- Covers and spreads a line of blue light on the side of a hotel robot.
- It lies on a black ABS band, 3 mm thick, whose face is 3.6 mm inside the body's curved surface.
- The band has a 9 mm wide slot with round ends. Its middle line is an arc through (-3, 456), (44, 381) and (82, 305), in mm forward of the wheel axle and above the floor.
- An LED strip sits directly behind the band.
- The white shells beside it leave at least 35 mm of the band's width in view.
- It must not stand out past the body's surface, and the single LEDs shouldn't show as dots.
- Trolleys brush past, up to 200 N; daily wiping.
- 3,000 of this hand a year.

Opal polycarbonate blurs the LEDs and survives a trolley better than acrylic. The lens is 17 mm wide over a 9 mm slot, so about 4 mm on each side rests on the band and is bonded. That rim also hides the slot's edge.

It is 2.5 mm thick. On 0.1 mm of adhesive its face lies 1 mm inside the body's surface, so things that slide along the flank meet the shells first.

A tongue on the back, 8.4 mm wide and 1 mm high, drops into the slot with 0.3 mm at each side. It sets position and angle together, so bonding needs no jig. It stops about 2 mm short of the LED strip, which leaves the light some distance to spread.

The flank curves in two directions. A strip cut from sheet would have to be forced on and would pull at its adhesive, so the lens is injection moulded to the curve.

The model, in build123d:

```python
"""Right lower lens."""

import math
from functools import cache
from build123d import *

BODY = [(200, 200, 245, -251, 246, 3.1, 2.7), (235, 235, 249, -256, 250, 3.4, 2.7), (275, 275, 249.5, -256.5, 253, 3.9, 2.7),
        (325, 325, 248.5, -253, 255, 4.4, 2.7), (400, 400, 246, -247.5, 254, 4.7, 2.65), (490, 490, 241.5, -241, 245, 5, 2.6),
        (580, 580, 236, -235, 230, 5.2, 2.6), (670, 670, 229.5, -229, 206, 5.5, 2.6), (750, 750, 223, -223, 178, 5.8, 2.6),
        (805, 805, 218, -218, 154, 6, 2.55), (842, 836, 213, -215, 139, 6, 2.5), (872, 856, 205, -213, 127.5, 5.6, 2.5),
        (896, 869, 194, -209, 117, 5, 2.5), (913, 877.5, 182, -201, 107, 4.5, 2.6), (924, 883, 170, -187, 97, 4.1, 2.7),
        (929, 887, 157, -168, 86, 3.8, 2.8)]
WALL = 3.5
TRIM_WALL = 2.5
BOND = 0.1
BAND_DEPTH = WALL + BOND
LENS_ARCS = {"upper": [(-170, 632), (-125, 601), (-78, 555)], "lower": [(-3, 456), (44, 381), (82, 305)]}
LENS_WIDTH, LIGHT_SLOT = 17, 9
TOP_TILT = math.degrees(math.atan2(BODY[-1][0] - BODY[-1][1], BODY[-1][4] - BODY[-1][3]))
TOP = Plane((0, BODY[-1][3], BODY[-1][0]), x_dir=(1, 0, 0), z_dir=(0, math.sin(math.radians(TOP_TILT)), math.cos(math.radians(TOP_TILT))))


def section_points(row, count=48):
    z_rear, z_front, half, y_rear, y_front, n_rear, n_front = row
    points = []
    for k in range(count):
        across, along = math.sin(2 * math.pi * k / count), -math.cos(2 * math.pi * k / count)
        n = n_front if along > 0 else n_rear
        r = (abs(across) ** n + abs(along) ** n) ** (-1 / n)
        f = (1 + r * along) / 2
        points.append(Vector(half * r * across, y_rear + (y_front - y_rear) * f, z_rear + (z_front - z_rear) * f))
    return points


def lofted(rows, depth, top=None):
    """The solid whose surface lies depth inside the one through the rows. top: the normal of a closed top."""
    rings, wires = [section_points(row) for row in rows], []
    for i, ring in enumerate(rings):
        points = []
        for k, p in enumerate(ring):
            a, b = p - rings[max(i - 1, 0)][k], rings[min(i + 1, len(rings) - 1)][k] - p
            rise = a * (b.length / a.length) + b * (a.length / b.length) if 0 < i < len(rings) - 1 else a + b
            normal = (ring[(k + 1) % len(ring)] - ring[k - 1]).cross(rise).normalized()
            if i == len(rings) - 1 and top:
                normal += top * (1 - normal.dot(top))
            elif i in (0, len(rings) - 1):
                normal = Vector(normal.X, normal.Y, 0)
            points.append(p - normal * depth)
        half, rear, front = len(points) // 2, (points[1] - points[-1]) / 2, (points[len(points) // 2 + 1] - points[len(points) // 2 - 1]) / 2
        sides = ((points[:half + 1], [rear, front]), (points[half:] + points[:1], [front, rear]))
        wires.append(Wire([Edge.make_spline(side, ways, parameters=list(range(half + 1)), scale=False) for side, ways in sides]))
    return Solid.make_loft(wires)


@cache
def skin(depth=0):
    return lofted(BODY, depth, TOP.z_dir)


def prism(outline, plane, length, mode=Mode.ADD, taper=0):
    """Extrudes an outline from a plane, in the part being built."""
    with BuildSketch(plane) as sketch:
        add(outline)
    extrude(sketch.sketch, amount=length, dir=plane.z_dir, taper=taper, mode=mode)


def arc_slot(points, width):
    with BuildSketch() as outline:
        SlotArc(Edge.make_three_point_arc(*points), width)
    return outline.sketch


LENS_DEPTH = BAND_DEPTH - BOND - TRIM_WALL


@cache
def lens_stock(which):
    with BuildPart() as tongue:  # it enters the band's slot
        prism(arc_slot(LENS_ARCS[which], LIGHT_SLOT - 0.6), Plane.YZ.offset(180), 90)
        add(skin(WALL + 1), mode=Mode.SUBTRACT)
    with BuildPart() as stock:
        prism(arc_slot(LENS_ARCS[which], LENS_WIDTH), Plane.YZ.offset(180), 90)
        add(skin(WALL), mode=Mode.SUBTRACT)
        add(tongue.part)
    return stock.part


@cache
def lens(which):
    with BuildPart() as diffuser:
        add(lens_stock(which))
        add(skin(LENS_DEPTH), mode=Mode.INTERSECT)
    return diffuser.part


result = lens('lower')
```
